Aluminium tongues at both ends of a small air cylinder swivel on hardened pins above open battery sheets. The joint may not be greased, and aluminium must not rub on steel. A bearing is needed between them, the same at both ends; 400 a year.

- Pin: 3.26 mm in diameter.
- First tongue: 4 mm thick, with a 5 mm seat bored 3.5 mm deep to a shoulder. It swings in a gap of 4.1 mm.
- Second tongue: 3.1 mm thick, with a 5 mm hole right through, in a gap of 3.2 mm.
- Nothing may stand out of either tongue.
- Load: 55 N across the pin.
- Motion: up to 18° at the first tongue and 4° at the second, at every stroke.

Acetal runs dry on hard steel and turns cleanly from rod, so the whole bush can be made and parted off in one set-up.

The thinner tongue sets the length. At 3 mm the bush stays inside its 3.1 mm, and in the thicker one it stops on the shoulder. The pressure is 55 / (3.26 x 3), about 6 MPa, which is modest for acetal at these small angles.

It is held by its press fit alone, with an outside diameter of 5.06 mm in the 5 mm seat. The squeeze closes the bore, so I make that 3.4 mm and expect 3.33 mm once it is in. That leaves the pin 0.07 mm of play in diameter.

One end has a 0.3 mm chamfer outside to start it in the seat, and a 0.2 mm lead-in at the bore.

The model, in build123d:

```python
"""Pivot bush."""

from build123d import *

LEAD_IN = 0.3  # outside chamfer, on the end that enters the seat
PIVOT_BUSH_D, PIVOT_BUSH_L, PIVOT_BUSH_PRESS = 5, 3, 0.06  # an acetal bush in each tongue
PIVOT_BUSH_BORE, PIVOT_BUSH_MOUTH = 3.4, 0.2  # the bore closes to 3.33 in its seat


def rod(diameter, start, end, mode=Mode.ADD):
    """A round from start to end along Z of the present locations."""
    with Locations((0, 0, (start + end) / 2)):
        Cylinder(diameter / 2, abs(end - start), mode=mode)


def lead_in(diameter, size=LEAD_IN):
    """A chamfer on the mouth of the hole at the present locations."""
    Cone(diameter / 2 - size, diameter / 2 + size, 2 * size, align=(Align.CENTER, Align.CENTER, Align.MAX), mode=Mode.SUBTRACT)


def facing(origin, normal):
    return Plane(origin=origin, z_dir=normal).location


with BuildPart() as bush:
    rod(PIVOT_BUSH_D + PIVOT_BUSH_PRESS, -PIVOT_BUSH_L / 2, PIVOT_BUSH_L / 2)
    chamfer(bush.edges().group_by(Axis.Z)[0], LEAD_IN)
    Hole(PIVOT_BUSH_BORE / 2)
    with Locations(facing((0, 0, -PIVOT_BUSH_L / 2), (0, 0, -1))):
        lead_in(PIVOT_BUSH_BORE, PIVOT_BUSH_MOUTH)

result = bush.part
```
